- Red ribbed trim on the inner side of a toy robot's upper arm, one on each arm.
- Datum: shoulder axis and the plane of the seam between the arm's two halves; x outward from the body, y forward, z up with the arm hanging.
- It lies on the arm's flat face at x −8. The arm is 33 mm wide, and its rounded edges leave about 30 mm of flat. That wall has 3.1 mm holes at y ±8, z −41.
- Above, the shoulder ends at z −28. Below, the forearm begins at z −53.5 and stands out to x −15.
- The body's shoulder barrel, 27 mm in radius about the same axis, reaches x −9. The arm swings past it from 40° back to 100° forward.
- On one arm a ribbed sleeve, 40.2 mm wide, ends at x −8, and the plate should carry it on.
- Load: fingers only.
- 200,000 a year.

Two arms, one mould: the plate is symmetrical about its upright centre line, so the same piece turned round fits the other side. It is red ABS, moulded in colour.

Six rounded ribs at 4.15 mm pitch fill the height between shoulder and forearm. They are 40.2 mm wide, so they line up with the sleeve, and stand 3 mm off the arm. A web 1.9 mm thick joins them behind. The ribs are solid, so the thickest section is 3 mm, which is still usual for ABS.

At 3 mm the plate reaches x −11, past the end of the shoulder barrel, so it may not come within 27 mm of the axis. Its top edge stays 28.4 mm away and passes the barrel by 1.4 mm through the whole swing.

Two 3 mm pegs find the holes in the arm and stop it turning while the cement sets. Ribs and pegs all point along x, so the mould needs no slides.

The part in build123d (millimetres):

```python
"""Ribbed plate."""

from math import atan2, cos, radians, tan
from build123d import *

def rect(u0, u1, v0, v1, radius=0):
    return [(u0, v0, radius), (u1, v0, radius), (u1, v1, radius), (u0, v1, radius)]


DRAFT = 1.0
PEG_D = 3.0
DOME_BOTTOM = -28
UPPER_ARM_H = {1: 14, -1: -8}
ELBOW_Z = -53.5
SLEEVE_HALF = 19.8
SLEEVE_RIBS = 6
PLATE_T = 3
PLATE_PEGS = [(8, -41), (-8, -41)]


def across(axis, level):
    return {"x": Plane.YZ.offset(level), "y": Plane.XZ.offset(-level), "z": Plane.XY.offset(level)}[axis]


def outline(corners, inset=0.0):
    """The sketch through the corners, drawn in by inset."""
    points = [Vector(c[0], c[1]) for c in corners]
    hand = 1 if sum(a.cross(b).Z for a, b in zip(points, points[1:] + points[:1])) > 0 else -1
    bends = []
    for k, (p, corner) in enumerate(zip(points, corners)):
        a, b = (p - points[k - 1]).normalized(), (points[(k + 1) % len(points)] - p).normalized()
        angle = atan2(a.cross(b).Z, a.dot(b))
        left = Vector(-a.Y - b.Y, a.X + b.X).normalized()
        p += left * (hand * inset / cos(angle / 2))
        if len(corner) > 2 and corner[2]:
            r = max(corner[2] - inset * hand * (1 if angle > 0 else -1), 0.25)
            run, bulge = r * abs(tan(angle / 2)), r / cos(angle / 2) - r
            bends.append((p - a * run, p + left * (bulge if angle > 0 else -bulge), p + b * run))
        else:
            bends.append((p,))
    edges = []
    for bend, following in zip(bends, bends[1:] + bends[:1]):
        if len(bend) > 1:
            edges.append(Edge.make_three_point_arc(*bend))
        if (following[0] - bend[-1]).length > 1e-6:
            edges.append(Edge.make_line(bend[-1], following[0]))
    return Wire(edges)


def stack(axis, sections):
    """A ruled loft through sections (level, corners, inset)."""
    loft = Solid.make_loft([across(axis, level) * outline(corners, inset) for level, corners, inset in sections], ruled=True)
    flat = lambda f: f.geom_type == GeomType.BSPLINE and f.is_planar and all(e.length - (e @ 1 - e @ 0).length < 1e-6 for e in f.edges())
    return Solid(Shell([Face(Wire([Edge.make_line(e @ 0, e @ 1) for e in f.edges()])) if flat(f) else f for f in loft.faces()]))


def pad(axis, corners, start, end, inset=0.0, edge=0.0, draft=DRAFT):
    """A drafted extrusion that narrows from start to end, where its edge is rounded. With inset: the room under a wall that thick."""
    end -= inset if end > start else -inset
    if not draft:
        solid = Solid.extrude(Face(across(axis, start) * outline(corners, inset)), across(axis, end).origin - across(axis, start).origin)
    else:
        solid = stack(axis, [(start, corners, inset), (end, corners, inset + abs(end - start) * tan(radians(draft)))])
    if edge - inset > 0.2:
        solid = solid.fillet(edge - inset, solid.faces().sort_by(Axis((0, 0, 0), across(axis, 1).origin))[-1 if end > start else 0].edges())
    return solid


def turned(axis, profile, at=(0, 0), inset=0.0, start=0, arc=360):
    """A revolve of corners (radius, level); start is an angle from the first of the two axes across."""
    plane = across(axis, 0)
    spindle = Axis(plane.from_local_coords(at), plane.z_dir)
    sign = -1 if axis == "y" else 1
    corners = [(r or -inset, sign * level, *rest) for r, level, *rest in profile]
    sketch = Plane(spindle.position, x_dir=plane.x_dir, z_dir=-plane.y_dir) * Face(outline(corners, inset))
    return Solid.revolve(sketch.rotate(spindle, start), arc, spindle)


def post(axis, at, d, start, end, draft=0.6):
    """A pin or bore, d across at start, that narrows toward end (or widens, with a negative draft)."""
    return turned(axis, [(0, start), (d / 2, start), (d / 2 - abs(end - start) * tan(radians(draft)), end), (0, end)], at)


def union(*solids):
    return solids[0].fuse(*solids[1:]) if len(solids) > 1 else solids[0]


def ribbed(start, end, half):
    """Rounded ribs, one over the other, between the shoulder and the forearm."""
    top, bottom = DOME_BOTTOM - 0.3, ELBOW_Z + 0.3
    pitch = (top - bottom) / SLEEVE_RIBS
    way = 1 if end > start else -1
    ribs = [pad("x", rect(-half, half, bottom + k * pitch + 0.1, bottom + (k + 1) * pitch - 0.1, 1.7), start, end, edge=1.2, draft=0.6) for k in range(SLEEVE_RIBS)]
    return union(pad("x", rect(-half + 1.3, half - 1.3, bottom + 1, top - 1, 1), start, end - 1.1 * way), *ribs)


with BuildPart() as plate:
    add(ribbed(UPPER_ARM_H[-1], UPPER_ARM_H[-1] - PLATE_T, SLEEVE_HALF + 0.3))
    add([post("x", at, PEG_D, UPPER_ARM_H[-1], UPPER_ARM_H[-1] + 3) for at in PLATE_PEGS])

result = plate.part
```
